Where the rod leaves a hydraulic balancing cylinder, it needs guiding and sealing. Design the piece that does both, so that the seals can be changed from the front.

Depths count from the cylinder head's front face. The head has a 56 mm bore; an oil way crosses it from 26.7 mm inward. A 58 x 3 mm O-ring lies in a recess in the face, and eight M6 threads stand on a 74 mm circle. Outside them, the heads of the cylinder head's own M8 screws stand on the face and leave a circle of 87 mm free. In front, the rod's end comes to within 20 mm of the face.

The rod is hardened and chromed, 40 mm in diameter. It slides 260 mm at up to 0.4 m/s, several times a minute, round the clock. Pressure reaches 174 bar. Pivots at both ends keep side loads small. Use a 40 x 50 x 8 rod seal and a press-in 40 x 50 x 7 wiper. 400 a year.

The rod rubs on this part all day, so it is turned from phosphor bronze, which runs well on chrome and needs no separate liner.

The body is 55.94 mm in diameter and 24 long, stopping short of the oil way. An 86 mm flange, 10 thick, covers the O-ring and leaves about 10 mm to the rod's end. Oil gets as far as the O-ring's recess at 64 mm, so it pushes with 17.4 MPa x π/4 x (64² - 40²) = 34 kN. That is 4.3 kN for each of eight M6 screws.

The bore is 40.08 mm. Its main guide, 14 mm long, lies on the oil side and so stays wetted. Next comes the seal's groove, 50 mm across and 8.2 wide, then a short land, and the wiper's seat at the outer end. The groove leaves a 3 mm wall, but oil presses on that wall from outside too, so it is not burst outward.

The part in CadQuery (millimetres):

```python
"""Rod bush."""

import cadquery as cq

PILOT_PLAY = 0.06
CLEAR = {3: 3.4, 4: 4.5, 5: 5.5, 6: 6.6, 8: 9, 10: 11, 12: 13.5, 16: 17.5, 20: 22, 24: 25}  # ISO 273
ROD_BUSH = (40.08, 56, 24)  # bore, d, wide
BUSH_FLANGE = (86, 10)
BUSH_SCREWS = (8, 6, 74)  # count, m, circle
ROD_SEAL, ROD_GROOVE, ROD_WIPER = (40, 50, 8), (-9, 8.2), (40, 50, 7)  # the groove's start and length


def rod_bush_profile():
    """Its flange lies on z = 0; the wiper sits in the outer end."""
    bore_d, d, long = ROD_BUSH
    flange, thick = BUSH_FLANGE
    _, wiper_d, wiper_wide = ROD_WIPER
    bore, r, wiper = bore_d / 2, (d - PILOT_PLAY) / 2, wiper_d / 2
    return [(r - 1, -long), (r, 1 - long), (r, 0), (flange / 2, 0), (flange / 2, thick - 1), (flange / 2 - 1, thick), (wiper + 0.5, thick), (wiper, thick - 1),
            (wiper, thick - wiper_wide), (bore, thick - wiper_wide), (bore, 1 - long), (bore + 1, -long)]


bush = cq.Workplane("XZ").polyline(rod_bush_profile()).close().revolve(360, (0, 0, 0), (0, 1, 0))

groove_start, groove_long = ROD_GROOVE
groove = cq.Workplane("XY", origin=(0, 0, groove_start)).circle(ROD_SEAL[1] / 2).extrude(groove_long)
bush = bush.cut(groove)

count, m, circle = BUSH_SCREWS
bush = (
    bush.faces(">Z")
    .workplane(origin=(0, 0, 0))
    .polarArray(circle / 2, 180 / count, 360, count)
    .hole(CLEAR[m])
)

result = bush
```
